A robot's white cabinet stands on a black band that is set back from its sides. At the two rear corners the cabinet's outline should carry on down across this band. The part that does so is trim: the frame inside carries the weight.

- It hangs from the cabinet's floor, a 6 mm plate, and goes on before the cabinet is lowered onto the base.
- The base's top lies 90 mm below the floor's underside. The part must not touch it, or it would hold the cabinet off its frame.
- Sideways there are 20 mm between the band's cover and the cabinet's outer face.
- Screw access is from above, through the floor, and the head must lie flush.
- It must survive a knock from a trolley.
- 40 pieces a year.

Trim that carries nothing can be a plain piece of bar. I saw it from 15 mm square 6061 and paint it white like the cabinet. In the 20 mm beside the cover, 15 mm leaves air on both sides, and solid bar shrugs off a trolley better than folded sheet would.

It is 89 mm long, so it ends 1 mm above the base and never props up the cabinet.

One blind M5 thread in the top end, 13 mm deep, takes a countersunk screw through the floor. A 16 mm screw reaches 10 mm into it. A single screw lets the post turn if it is struck hard. I accept that, as it can be turned back and tightened, and thread lock keeps it still otherwise.

The part in FreeCAD (millimetres):

```python
"""Band corner post."""

import FreeCAD as App
import Part
from FreeCAD import Vector

BAND_HIGH = 90
CORNER_POST = 15
Z = Vector(0, 0, 1)
ORIGIN = Vector(0, 0, 0)

# M5 blind tap
m, pitch, tap_depth = 5, 0.8, 13

# Diameter and depth of the drill that goes before a blind tap
d = 4.2
depth = tap_depth + 3 * pitch

post = Part.makeBox(CORNER_POST, CORNER_POST, BAND_HIGH - 1,
                    Vector(-CORNER_POST / 2, -CORNER_POST / 2, -(BAND_HIGH - 1)))
post = post.cut(Part.makeCylinder(m / 2, tap_depth, ORIGIN, -Z))
post = post.cut(Part.makeCylinder(d / 2, depth, ORIGIN, -Z))
post = post.cut(Part.makeCone(d / 2, 0, 0.3 * d, Vector(0, 0, -depth), -Z))

result = post.removeSplitter()
Part.show(result)
```
